- Turns with a spool of welding wire on a robot's turret. The wire is live at about 36 V, and the axle isn't.
- Datum: the outer face of the post; z outward.
- Axle: 19.9 mm across up to z = 108, with a 45 mm flange behind. A 44 mm friction washer lies between flange and hub, and ends at z = 20.
- Brake: a spring pushes the hub back with 80 N, through a 28 mm washer at z = 94. Spring, a 30 mm end washer and a nut follow, up to z = 129.4.
- Spool: 15 kg, 270 x 100 mm, bore 50.5 to 52 mm, from z = 26. An 8 mm steel pin, 44.5 mm off the axis, drives it.
- A hand nut, M42 x 2, holds the spool from the front.
- Brake torque: 0.7 N m.

One material has to insulate, slide on steel and bear a thread. Acetal does all three, so the hub needs no bushes and no separate insulator. It is turned from rod.

A 104 mm flange, 6 mm thick, sets the spool's back at z = 26 and grips the drive pin in a 7.9 mm hole. The pin sees only 0.7 / 0.0445 = 16 N. It stands 18 mm outside the axle's steel flange, so the live spool stays apart from it.

The body is 50 mm across and enters the smallest spool bore with 0.5 mm to spare. In front, a cone leads down to the M42 thread, which a spool slides over. The thread ends at z = 136, 10 mm beyond the spool, and the nut holds on that length.

Inside, a 20.1 mm bore runs on the axle for 74 mm. From z = 94 it opens to 31 mm, and the brake's spring, its washers and the nut sit in there, with 4 mm of wall under the thread's undercut.

The model, in CadQuery:

```python
"""Spool hub."""

import cadquery as cq

HUB_START, HUB_END, HUB_D, HUB_THREAD, AXLE_D = 20, 136, 50, 42, 20  # for a spool 270 x 100 with a bore of 50.5 to 52
HUB_FLOOR = 94
HUB_FLANGE = HUB_START + 6
SPOOL_HUB = [
    (52, HUB_START),
    (52, HUB_FLANGE),
    (HUB_D / 2, HUB_FLANGE),
    (HUB_D / 2, HUB_END - 27),
    (HUB_THREAD / 2, HUB_END - 20),
    (HUB_THREAD / 2 - 1.5, HUB_END - 20),
    (HUB_THREAD / 2 - 1.5, HUB_END - 16),
    (HUB_THREAD / 2, HUB_END - 14.5),
    (HUB_THREAD / 2, HUB_END - 1.5),
    (HUB_THREAD / 2 - 1.5, HUB_END),
    (15.5, HUB_END),
    (15.5, HUB_FLOOR),
    (AXLE_D / 2 + 0.05, HUB_FLOOR),
    (AXLE_D / 2 + 0.05, HUB_START),
]

hub = cq.Workplane("XZ").polyline(SPOOL_HUB).close().revolve(360, (0, 0), (0, 1))

# the pin stands in the spool's drive hole, ISO 544
result = (
    hub.copyWorkplane(cq.Workplane("XY", origin=(0, 0, HUB_FLANGE)))
    .pushPoints([(44.5, 0)])
    .hole(7.9, HUB_FLANGE - HUB_START)
)
```
